This part carries the drive sprocket's shaft outside the hull of a tracked robot, so that the gearbox inside bears no track load. The datum is the hull's outer face; distances run outward.

- Hull wall 10 mm thick with a 110.5 mm bore. Behind it the gearbox has a 110 mm register, 6 mm deep, and six M10 threads on a 140 mm circle.
- Two taper roller bearings, 40 × 80 × 19.75, with the backs of their cups facing each other at 17 and 53 mm.
- A shaft seal 55 × 80 × 8 between 76 and 84 mm.
- The sprocket's hub begins at 90 mm. Screw heads on a 66 mm radius reach in to 92 mm.
- Pull of both track runs together: up to 8 kN across the shaft at 110 mm.
- Mud and water outside; the hull must stay dry.
- Needed: 80 a year.

Everything here is round and concentric, so I turn it from S355 and drill six holes. A spigot just under 110 mm passes through the hull wall and 5 mm into the gearbox's register, which lines the shaft up with the gearbox. An O-ring groove in the spigot lies within the wall's thickness and keeps water from passing through the wall's bore. The six screw holes pass through the wall outside that O-ring, so the flange is bedded in sealant round them and each screw head sits on a bonded seal; the hull stays dry only with all three.

The flange is 170 mm across and 12 mm thick, with 11 mm holes, so the screws clamp housing, wall and gearbox together. The two 80 mm seats are bored 0.02 mm under size for a press fit. Between them a 70 mm bore leaves shoulders 36 mm apart for the cups. The outer seat runs on to take the seal.

The tube is 104 mm outside. At the flange, 8 kN × 98 mm gives only about 11 MPa, so the 12 mm wall is there to keep the pressed seats round. It ends at 85 mm, 5 mm short of the hub.

CAD program (CadQuery, mm):

```python
"""Axle housing. Its axis is z, which runs outward; the hull's outer face, the brief's datum, lies at z = 185."""

import cadquery as cq

CLEAR = {3: 3.4, 4: 4.5, 5: 5.5, 6: 6.6, 8: 9, 10: 11, 12: 13.5, 16: 17.5, 20: 22}  # ISO 273 medium
GRIP = 0.02  # off a seat that an outer ring is pressed into, N7
HULL_X = 185
AXLE_BORE, AXLE_SCREWS = 110, (70, 0, 360, 6)  # screws: radius, start, sweep, count
AXLE_BEARINGS = (202, 238)  # z of the two cups' backs

(inner, outer), seat = AXLE_BEARINGS, 40 - GRIP / 2
spigot = AXLE_BORE / 2 - 0.05

# half section (radius, z)
housing = (
    cq.Workplane("XZ")
    .moveTo(seat, 171)
    .lineTo(seat + 1, 170)
    .lineTo(spigot - 1, 170)
    .lineTo(spigot, 171)
    .lineTo(spigot, 177.5)
    .lineTo(52.8, 177.5)
    .lineTo(52.8, 181.5)
    .lineTo(spigot, 181.5)
    .lineTo(spigot, HULL_X)
    .lineTo(84, HULL_X)
    .lineTo(85, HULL_X + 1)
    .lineTo(85, 196)
    .lineTo(84, 197)
    .lineTo(56, 197)
    .tangentArcPoint((52, 201), relative=False)
    .lineTo(52, 268)
    .lineTo(50, 270)
    .lineTo(seat + 1, 270)
    .lineTo(seat, 269)
    .lineTo(seat, outer)
    .lineTo(35, outer)
    .lineTo(35, inner)
    .lineTo(seat, inner)
    .close()
    .revolve(360, (0, 0), (0, 1))
)

screw_holes = (
    cq.Workplane("XY", origin=(0, 0, HULL_X))
    .polarArray(*AXLE_SCREWS)
    .circle(CLEAR[10] / 2)
    .extrude(12)
)

result = housing.cut(screw_holes)
```
